Design the link between a welding robot's shoulder and elbow. The shoulder axis is y; x runs to the elbow axis at 550. Everything lies on the -y side.

The shoulder reducer's output, 116 across, seats at y = -168 with nine M10 on an 80 circle; its case is 133 across, with a flange of 159 from y = -152, bolted to the turret's ring, which is 160 across and begins at -127. The elbow's output, 96 across, seats at -135 with nine M8 on 66; its case is 113. Both hold grease that the link must shut in.

Two cables, 11 and 10 mm, enter and leave on the inner side through 32 mm grommets at x = 205 and 425. Outside sit trim caps of 113 and 96 on the axes, brackets at x = 165 and 422 (M5, 50 apart) and a lifting eye at 276 (M8, 40 apart, at z = -18). A 16 mm stop pin stands inside at x = 89, z = -41.

Peak torque: 1,029 N m at the shoulder, 612 at the elbow. Sag matters most. 400 yearly.

Sag rules, so this is a ductile iron box, closed between its end pockets. At the waist it is about 88 high and 80 deep with walls of 10 to 11, which gives a section modulus near 65,000 mm³. The shackle's recess at the eye leaves only 5 at one corner of the tunnel and brings the modulus down to near 60,000. The shoulder's peak torque makes 17 MPa there. Strength is ample, and aluminium in this shape would bend 2.4 times as far.

Sand casting suits 400 a year. One core forms both end pockets and the tunnel between them, and that tunnel carries the cables out of harm's way.

The hubs swell to radii of 79.5 and 72 round the reducers. A web closes each, 12 thick at the shoulder and 15 at the elbow. It takes the output's screws and shuts in the grease, with a plugged M8 × 1 outlet in its middle. The bores clear the turning cases by 1.5 a side.

The reducer seats are milled from the inner side; the webs and the bracket and eye seats from the outer. The stop pin gets a 25 deep seat in its own boss.

The part in CadQuery (millimetres):

```python
"""Lower arm."""

import math
import cadquery as cq

ARM_LENGTH = 550
PITCH = {3: 0.5, 4: 0.7, 5: 0.8, 6: 1, 8: 1.25, 10: 1.5}
CORE = {3: 2.5, 4: 3.3, 5: 4.2, 6: 5, 8: 6.8, 10: 8.5}
CLEAR = {3: 3.4, 4: 4.5, 5: 5.5, 6: 6.6, 8: 9, 10: 11, 16: 18}
POINT, JIG_POINT = 0.182, 0.3  # the points of a carbide drill and of a jig's twist drill, in diameters
LEAD_IN = 0.5
PLAY = 0.04
TIGHT = 0.03
STOCK = 3
GAUGE, GAUGE_DEPTH = 4, 5  # two reamed holes across each joint take the mastering gauge at the axis's zero
TOOLING = 7.5  # holes by which a casting is screwed to its fixture
CYCLOIDS = {
    50: (160, 182, 222, 42, 61, 68, 9, 10, 125, 8, 8, 202),
    42: (116, 133, 159, 16, 41, 63, 9, 10, 80, 16, 6, 146),
    25: (96, 113, 133, 24, 47, 61, 9, 8, 66, 16, 5, 123),
}
PILOT_DEPTH = 4
STOP_PIN = 16
BUFFER_RADIUS = 98
BUFFER_ANGLE = 25
PIN_SEAT = 25
SHOULDER_SLEEVE = 24
ARM_SLOPE, WAIST_END, ARM_IN, ARM_PARTING = 0.027, 420, -115, -160
ARM_TIERS = [
    (-202, ARM_SLOPE, 64, 39, 56, 160), (-199, ARM_SLOPE, 67, 42, 59, 160), (-193, ARM_SLOPE, 68, 42.4, 60, 160),
    (-188, ARM_SLOPE, 76, 42.8, 68.5, 160), (-182, ARM_SLOPE, 78.5, 43.2, 71, 160), (ARM_PARTING, 0, 79.5, 44, 72, 160),
    (ARM_IN - 4, 0, 78.3, 43, 71, 160), (ARM_IN, 0, 75, 40, 68, 160),
]
ARM_WALL, HUB_FACE, HUB_RELIEF, HUB_HORN = 10, -153, 86, 60
SHOULDER_FACE = -168
SHOULDER_WEB = -180
SHOULDER_CAP = 113
ELBOW_FACE = -135
ELBOW_WEB = -150
ELBOW_CAP = 96
SHOULDER_POCKET, ELBOW_POCKET = (59, 118, 28), (51, -72, 26)  # radius, tail's place and radius
CAP_SEAT, CAP_RING, CAP_DEPTHS, ARM_DRAINS = 32, (27, 3), (4, 6), [(x, z) for x in (120, 468) for z in (-12, 12)]
BRACKETS, BRACKET_PLATE, BRACKET_PITCH = [(165, -195), (422, -188)], 18, 50
EYE_X = 276
EYE_Y = -186
EYE_PITCH = 40
EYE_BOLTS_Z = -18
HUB_SPOT = (165, -124, 6)  # angle, y and diameter of the witness spot on the elbow hub's rim
ARM_PORTS = (205, 425)
PORT = 32


def facing(z, x):
    return lambda *at: cq.Location(cq.Plane(at, x, z))


top = facing((0, 0, 1), (1, 0, 0))
right, left = facing((0, -1, 0), (1, 0, 0)), facing((0, 1, 0), (1, 0, 0))
front = facing((1, 0, 0), (0, 1, 0))


def polar(radius, angle):
    return radius * math.cos(math.radians(angle)), radius * math.sin(math.radians(angle))


def bolt_circle(face, pcd, count, start=0):
    return [face * cq.Location((*polar(pcd / 2, start + 360 * k / count), 0)) for k in range(count)]


def belt_line(circles):
    """The outline of a band laid anticlockwise round circles (x, y, r); r < 0 is passed on the outside."""
    spans = []
    for (x0, y0, r0), (x1, y1, r1) in zip(circles, circles[1:] + circles[:1]):
        normal = math.atan2(y1 - y0, x1 - x0) - math.acos((r0 - r1) / math.hypot(x1 - x0, y1 - y0))
        spans.append([(x + r * math.cos(normal), y + r * math.sin(normal)) for x, y, r in ((x0, y0, r0), (x1, y1, r1))])
    line = cq.Workplane("XY").moveTo(*spans[0][0])
    for (_, end), (onward, _) in zip(spans, spans[1:] + spans[:1]):
        line = line.lineTo(*end).tangentArcPoint(onward, relative=False)
    return line.close().val()


def shrunk(circles, by):
    return [(x, y, r - by) for x, y, r in circles]


def corners(x0, x1, y0, y1, r):
    return [(x0 + r, y0 + r, r), (x1 - r, y0 + r, r), (x1 - r, y1 - r, r), (x0 + r, y1 - r, r)]


def panel(x0, x1, y0, y1, radius):
    return belt_line(corners(x0, x1, y0, y1, radius))


def loft(wires):
    return cq.Workplane(obj=cq.Solid.makeLoft(wires, True))


def tapered(circles, levels):
    """A solid through the band round circles, at each (height, inset)."""
    return loft([belt_line(shrunk(circles, inset)).moved(cq.Location((0, 0, z))) for z, inset in levels])


def spun(profile):
    """A half section (r, z), turned about z."""
    return cq.Workplane("XZ").polyline(profile).close().revolve(360, (0, 0, 0), (0, 1, 0))


def slab(wire, height):
    return cq.Workplane(obj=cq.Solid.extrudeLinear(wire, [], cq.Vector(0, 0, height)))


def place(solid, places):
    return cq.Workplane("XY").newObject([solid.val().moved(at) for at in places])


def bore(places, d, depth, lead=0):
    """With a lead-in, it is a fit."""
    mouth = [(d / 2, -lead), (d / 2 + lead, 0)] if lead else []
    return place(spun([(0, -depth), (d / 2, -depth), *mouth, (d / 2 + lead, 0.01), (0, 0.01)]), places)


def spotface(places, d, above=2 * STOCK):
    return place(cq.Workplane("XY").circle(d / 2).extrude(above), places)


def blind(d, depth, core, deep, point=POINT):
    return spun([(0, -deep - point * core), (core / 2, -deep), (core / 2, -depth), (d / 2, -depth), (d / 2, 0.01), (0, 0.01)])


def tapped(places, d, depth):
    return place(blind(d, depth, CORE[d], depth + 2 * PITCH[d]), places)


def gauge_hole(places, d=GAUGE, depth=GAUGE_DEPTH):
    """Reamed in a jig that takes its place from the joint's seat."""
    return place(blind(d + 0.01, depth + 1.4, d - 0.2, depth + 1.5, JIG_POINT).translate((0, 0, 0.5)), places)


def carrier_screws(size, face):
    return bolt_circle(face, CYCLOIDS[size][8], CYCLOIDS[size][6])


ARM_BUFFER = left(polar(BUFFER_RADIUS, -BUFFER_ANGLE)[0], ARM_IN - 1, polar(BUFFER_RADIUS, -BUFFER_ANGLE)[1])
EYE_SCREWS = [right(EYE_X + x, EYE_Y, EYE_BOLTS_Z) for x in (-EYE_PITCH / 2, EYE_PITCH / 2)]


def arm_outline(y, slope, shoulder, waist, elbow, waist_from):
    blend = 260
    band = [
        (0, 0, shoulder), (waist_from + 40, -waist - blend, -blend), (WAIST_END - 40, -waist - blend, -blend),
        (ARM_LENGTH, 0, elbow), (WAIST_END - 40, waist + blend, -blend), (waist_from + 40, waist + blend, -blend),
    ]
    tilt = cq.Location((0, y, 0), (0, 0, 1), math.degrees(math.atan(slope)))
    return belt_line(band).moved(tilt * right(0, 0, 0))


def arm_outside():
    hub = [left(0, HUB_FACE + STOCK, 0)]
    relief = spun([(0, 0), (HUB_RELIEF - 3, 0), (HUB_RELIEF + 3 / 40, 3), (HUB_RELIEF + 1, 40), (0, 40)])
    horn = tapered(corners(-100, HUB_HORN, -100, 100, 5), [(0, 0), (40, -1)])
    return loft([arm_outline(*tier) for tier in ARM_TIERS]).cut(place(relief, hub)).cut(place(horn, hub))


def arm_pocket(x, radius, tail, tail_radius):
    circles = [(x, 0, radius), (x + tail, 0, tail_radius)]
    return place(tapered(circles, [(-ARM_IN + ARM_WALL, 1.5), (196, 0), (230, -0.9)]), [right(0, 0, 0)])


def arm_room():
    """Both pockets and the tunnel between them; the pockets run on outside as the core's prints."""
    half, floor = ARM_TIERS[1][3] - ARM_WALL + 1, ARM_IN - ARM_WALL - 0.5
    tunnel = loft([
        panel(ARM_TIERS[0][0] + ARM_SLOPE * x + ARM_WALL + 1, floor, -half, half, 8).moved(front(x, 0, 0))
        for x in (105, ARM_LENGTH - 68)
    ])
    shoulder_hub = spun([(0, 100), (96, 100), (96, 160), (76, 176), (60, -SHOULDER_WEB + 2), (0, -SHOULDER_WEB + 2)])
    elbow_hub = spun([(0, 100), (69, 100), (68, 140), (54, -ELBOW_WEB + 2), (0, -ELBOW_WEB + 2)])
    eye_pad = slab(panel(EYE_X - 42, EYE_X + 42, -45, 2, 8), -45)  # pad under the eye plate
    pin_boss = cq.Workplane("XY").circle(STOP_PIN / 2 + 5).extrude(-PIN_SEAT - 5)
    return (
        arm_pocket(0, *SHOULDER_POCKET)
        .union(arm_pocket(ARM_LENGTH, *ELBOW_POCKET))
        .union(tunnel)
        .cut(place(shoulder_hub, [right(0, 0, 0)]))
        .cut(place(elbow_hub, [right(ARM_LENGTH, 0, 0)]))
        .cut(place(eye_pad, [right(0, -205, 0)]))
        .cut(place(pin_boss, [ARM_BUFFER]))
    )


arm = arm_outside().cut(arm_room())
arm = arm.cut(bore([left(x, ARM_IN, z) for x, z in ARM_DRAINS], TOOLING, ARM_WALL + 1))
arm = arm.cut(spotface([left(0, HUB_FACE, 0)], 2 * HUB_RELIEF - 6))

for face, size, seat, web, cap, x in (
    (HUB_FACE, 42, SHOULDER_FACE, SHOULDER_WEB, SHOULDER_CAP, 0),
    (ARM_IN, 25, ELBOW_FACE, ELBOW_WEB, ELBOW_CAP, ARM_LENGTH),
):
    outer = right(x, web, 0)
    arm = (
        arm.cut(bore([left(x, face, 0)], CYCLOIDS[size][1] + 3, face - seat - PILOT_DEPTH))
        .cut(bore([left(x, seat + PILOT_DEPTH, 0)], CYCLOIDS[size][0] + PLAY, PILOT_DEPTH, lead=LEAD_IN))
        .cut(spotface([outer], cap + 1.5))
        .cut(bore([outer], CAP_SEAT, CAP_DEPTHS[0], lead=LEAD_IN))
        .cut(bore([outer], CAP_RING[0] + 1, CAP_DEPTHS[1]))
        .cut(bore([right(x, web + CAP_DEPTHS[1], 0)], 8, seat - web - CAP_DEPTHS[1]))  # grease outlet, under the cap
        .cut(bore(carrier_screws(size, outer), CLEAR[CYCLOIDS[size][7]], seat - web))
    )

for x, y in BRACKETS:
    flat = cq.Workplane("XY").box(BRACKET_PLATE + 1, 140, 12, centered=(True, True, False))
    arm = arm.cut(place(flat, [right(x, y, 0)]))
    arm = arm.cut(tapped([right(x, y, z) for z in (-BRACKET_PITCH / 2, BRACKET_PITCH / 2)], 5, 10))

eye_flat = slab(panel(EYE_X - 36, EYE_X + 36, -70, -4, 10), 15)
# room for a shackle
shackle = (
    cq.Workplane("XY", origin=(0, 0, -22))
    .polyline([(EYE_X - 70, -80), (EYE_X - 14, -36), (EYE_X + 14, -36), (EYE_X + 70, -80)])
    .close()
    .extrude(22 + 15)
    .edges("|Z")
    .edges(">Y")
    .fillet(10)
)
arm = arm.cut(place(eye_flat, [right(0, EYE_Y, 0)])).cut(place(shackle, [right(0, EYE_Y, 0)]))
arm = arm.cut(tapped(EYE_SCREWS, 8, 15))

ports = [left(x, ARM_IN - 1, 0) for x in ARM_PORTS]
arm = arm.cut(spotface(ports, PORT + 8)).cut(bore(ports, PORT, ARM_WALL + 1, lead=LEAD_IN))

arm = arm.cut(spotface([ARM_BUFFER], SHOULDER_SLEEVE + 2))
arm = arm.cut(bore([ARM_BUFFER], STOP_PIN - TIGHT, PIN_SEAT, lead=LEAD_IN))

arm = arm.cut(gauge_hole([top(0, SHOULDER_FACE, ARM_TIERS[5][2]), top(ARM_LENGTH, ELBOW_FACE - 5, ARM_TIERS[5][4])]))
hub_rim = cq.Location((ARM_LENGTH, HUB_SPOT[1], 0), (0, 1, 0), HUB_SPOT[0]) * cq.Location((0, 0, ARM_TIERS[6][4]))
arm = arm.cut(gauge_hole([hub_rim], HUB_SPOT[2], 2))

result = arm
```
